Under a gripper frame, an air cylinder lies between two jaws that slide together. Two of these parts hold it, one each side; 80 a year.

Datum: the frame's underside, midway between the jaws. The cylinder's axis is 125 mm below. Its rear flange bolts to a face 90 mm from the middle, with two M8 screws per hanger, 18 mm above and below the axis. Closing pulls the flange against that face with 2.8 kN, shared by both hangers. Each hanger is centred 62 mm beside the axis; between them the cylinder is 95.5 wide.

Down to 74 mm the jaws close to 26 mm from the middle and should stop there on your part. Below that you have 106 mm each way, less the 12 mm flange. One hanger of each pair also takes a pressed 16 mm pin for a gear, 38 mm down in the middle. The frame offers 20 mm of thread depth for M10.

The part has to come down through the narrow gap between the shut jaws, then step out under them to the cylinder's flange. I cut that shape from 20 mm S355 plate: a laser blank, milled round, because the jaw stops and the flange face must be true.

The leg is 52 mm wide, so its edges are the jaws' stops. The arm starts 84 mm down, 10 mm under the jaws, and ends at the 90 mm face. Closing presses the flange against it, so the M8 screws don't carry the pull.

Each hanger takes 1.4 kN at 125 mm, 177 N m at the frame, about 26 MPa in the leg beside its screw holes. Two M10 screws run up through its whole 114 mm. They are 34 mm apart, which leaves 3.5 mm of metal beside the pin's reamed hole. All hangers get that hole, so there is one part to stock. The two inside corners have 9 mm radii. The upper one starts 75 mm down, 1 mm below the jaws' underside, so both jaws land flat on the leg. An 11 mm radius would start 73 mm down, and one jaw would land on the curve 0.05 mm early.

CAD program (FreeCAD, mm):

```python
"""Cylinder hanger, drawn on its side: y is up from the frame's underside, x runs from midway between the jaws toward the cylinder's flange."""

import FreeCAD as App
import Part
from FreeCAD import Vector

SPOT_FACE = 1
RAM_Z = 3350
RAM_FOOT_T = 25
SWIVEL_DROP = 28
FRAME_TOP = RAM_Z - RAM_FOOT_T - SWIVEL_DROP + SPOT_FACE
FRAME_H = 78
FRAME_Z = FRAME_TOP - FRAME_H
GUIDE_SEAT = 2
GUIDE_Z = FRAME_Z + GUIDE_SEAT
RUNNER_H = 60
CYLINDER_BACK = 90
CYLINDER_Z = 3095
CYLINDER_FLANGE, CYLINDER_GRID = (144, 66, 12), (124, 36)
HANGER_T, HANGER_W, HANGER_LEG, HANGER_SCREWS = 20, 52, 114, 34
SADDLE_FLOOR = 16
SADDLE_Z = GUIDE_Z - RUNNER_H - SADDLE_FLOOR
JAW_MODULE = 2
IDLER_TEETH = 18
JAW_RACK = 20
IDLER_R = JAW_MODULE * IDLER_TEETH / 2
IDLER_SEAT = 16
IDLER_V = JAW_RACK - JAW_MODULE + IDLER_R  # above the jaws' underside
X, Y, Z = Vector(1, 0, 0), Vector(0, 1, 0), Vector(0, 0, 1)
METRIC = {8: (1.25, 9, 15, 13, 6), 10: (1.5, 11, 18, 16, 8)}


def spaced(pitch, count, middle=0):
    return [middle + pitch * (k - (count - 1) / 2) for k in range(count)]


def clear(m, at, depth, way):
    return [Part.makeCylinder(METRIC[m][1] / 2, depth, p, way) for p in at]


def tapped(m, at, depth, way):
    """Blind tapped holes: the thread, the core drilled deeper and the drill's point."""
    pitch = METRIC[m][0]
    core = round(m - pitch, 1)
    drilled = depth + 3 * pitch
    tools = []
    for p in at:
        thread = Part.makeCylinder(m / 2, depth, p, way)
        drill = Part.makeCylinder(core / 2, drilled, p, way)
        point = Part.makeCone(core / 2, 0, 0.3 * core, p + way * drilled, way)
        tools += [thread, drill, point]
    return tools


HANGER_AXIS, HANGER_FILLET = CYLINDER_Z - FRAME_Z, 9  # heights are from the frame's underside; the upper fillet starts below the jaws

leg, top, low = HANGER_W / 2, HANGER_AXIS + 41, HANGER_AXIS - CYLINDER_FLANGE[1] / 2
corners = [(leg, top), (leg + 6, -HANGER_LEG)]
points = [(-leg, 0), (-leg, -HANGER_LEG), corners[1], (CYLINDER_BACK - 32, low), (CYLINDER_BACK, low),
          (CYLINDER_BACK, top), corners[0], (leg, 0)]
side = Part.Face(Part.makePolygon([Vector(x, y, 0) for x, y in points + points[:1]]))
hanger = side.extrude(Z * HANGER_T)

middles = [Vector(x, y, HANGER_T / 2) for x, y in corners]
edges = [e for e in hanger.Edges if any(e.CenterOfMass.distanceToPoint(p) < 0.01 for p in middles)]
hanger = hanger.makeFillet(HANGER_FILLET, edges)

holes = clear(10, [Vector(x, -HANGER_LEG, HANGER_T / 2) for x in spaced(HANGER_SCREWS, 2)], HANGER_LEG, Y)
holes += tapped(8, [Vector(CYLINDER_BACK, v, HANGER_T / 2) for v in spaced(CYLINDER_GRID[1], 2, HANGER_AXIS)], 16, -X)
holes.append(Part.makeCylinder(IDLER_SEAT / 2, HANGER_T, Vector(0, SADDLE_Z + IDLER_V - FRAME_Z, 0)))
for hole in holes:
    hanger = hanger.cut(hole)

result = hanger.removeSplitter()
Part.show(result)
```
